A robot's lifting platform is kept upright by two sliding rods. Each rod runs in one of these, which also ends the stroke both ways. Heights are from the chassis face on which it stands.

- Chassis: a 34 mm seat, 6 mm deep, a 26 mm hole beneath it and two M8 threads 68 mm apart.
- Rod: 20 mm, in a plain bearing 32 mm outside and 42 mm long, which must be held endwise.
- Top stop: a washer on the rod's foot, 24 mm across, must meet a face 51 mm up. If a limit switch fails, it pushes up with 9.5 kN.
- Bottom stop: the platform lands on a rubber ring, 33 × 47 × 3 mm, whose underside is 102 mm up, with 3.2 kN.
- Side load on the rod: 0.5 kN.
- Neighbouring feet stand 63 mm from the axis on both sides.
- 1,000 a year.

Every working surface is round and shares one axis, so I turn the part from 6061-T6 and only drill the two screw holes afterwards.

A 34 mm spigot centres it. The flange is 84 mm across and 12 mm thick, inside the 63 mm limit each way. The body is 48 mm, which leaves 8 mm round the bearing and gives the rubber ring a full seat on its end.

The bore does three jobs. The lower part, 26 mm across, lets the 24 mm washer travel. Next comes a shoulder 5 mm thick with a 21 mm hole: the washer strikes it from below and the bearing stands on it. Its shear is 9500 N / (π × 26 × 5 mm²) = 23 MPa. Above it is the 32 mm bearing seat, closed by a groove for a circlip, so a worn bearing comes out from the top.

The model, in CadQuery:

```python
"""Guide housing.

It stands upright on the rod's axis. z = 0 is the spigot's lower end, 6 mm below the chassis face.
RIB_TOP (that face), FRAME_Z (the lowered platform's underside) and GUIDE_Z (the spigot's lower end) are heights above the floor.
"""

import cadquery as cq

LEAD = 0.5  # lead-in chamfer of shafts and seats
RIB_TOP = 70
ROD, STOP_PAD = 20, 3
LINEAR_OD = 32
LINEAR_L = 42
GUIDE_FLANGE = 84
GUIDE_SCREWS = 68
GUIDE_SHOULDER = 5
FRAME_Z = 175
GUIDE_PILOT = (34, 6)
GUIDE_Z = RIB_TOP - GUIDE_PILOT[1]
GUIDE_H = FRAME_Z - STOP_PAD - GUIDE_Z
CIRCLIP, CIRCLIP_RIM = (33.7, 1.3), 4  # DIN 472 32: groove, and the bearing's depth under the mouth
GUIDE_WAY = 26
GUIDE_STOP = GUIDE_H - CIRCLIP_RIM - LINEAR_L - GUIDE_SHOULDER
CLEARANCE_HOLE = {3: 3.4, 4: 4.5, 5: 5.5, 6: 6.6, 8: 9, 10: 11}

GUIDE_FOOT = GUIDE_PILOT[1] + 12
SPIGOT_R = (GUIDE_PILOT[0] - 0.02) / 2
FLANGE_R = GUIDE_FLANGE / 2
BODY_R = 48 / 2
GUIDE_LINE = [
    (SPIGOT_R - LEAD, 0),
    (SPIGOT_R, LEAD),
    (SPIGOT_R, GUIDE_PILOT[1]),
    (FLANGE_R - LEAD, GUIDE_PILOT[1]),
    (FLANGE_R, GUIDE_PILOT[1] + LEAD),
    (FLANGE_R, GUIDE_FOOT - LEAD),
    (FLANGE_R - LEAD, GUIDE_FOOT),
    (BODY_R, GUIDE_FOOT),
    (BODY_R, GUIDE_H - LEAD),
    (BODY_R - LEAD, GUIDE_H),
]
GUIDE_BORE = [
    (GUIDE_WAY / 2 + LEAD, 0),
    (GUIDE_WAY / 2, LEAD),
    (GUIDE_WAY / 2, GUIDE_STOP),
    ((ROD + 1) / 2, GUIDE_STOP),
    ((ROD + 1) / 2, GUIDE_STOP + GUIDE_SHOULDER),
    (LINEAR_OD / 2, GUIDE_STOP + GUIDE_SHOULDER),
    (LINEAR_OD / 2, GUIDE_H - LEAD),
    (LINEAR_OD / 2 + LEAD, GUIDE_H),
]
CIRCLIP_Z = GUIDE_H - CIRCLIP_RIM + 0.1

circlip_groove = cq.Workplane("XY", origin=(0, 0, CIRCLIP_Z)).circle(CIRCLIP[0] / 2).extrude(CIRCLIP[1])

result = (
    cq.Workplane("XZ")
    .polyline(GUIDE_LINE + GUIDE_BORE[::-1])
    .close()
    .revolve(360, (0, 0, 0), (0, 1, 0))
    .cut(circlip_groove)
    .copyWorkplane(cq.Workplane("XY", origin=(0, 0, GUIDE_FOOT)))
    .pushPoints([(GUIDE_SCREWS / 2, 0), (-GUIDE_SCREWS / 2, 0)])
    .hole(CLEARANCE_HOLE[8])
)
```
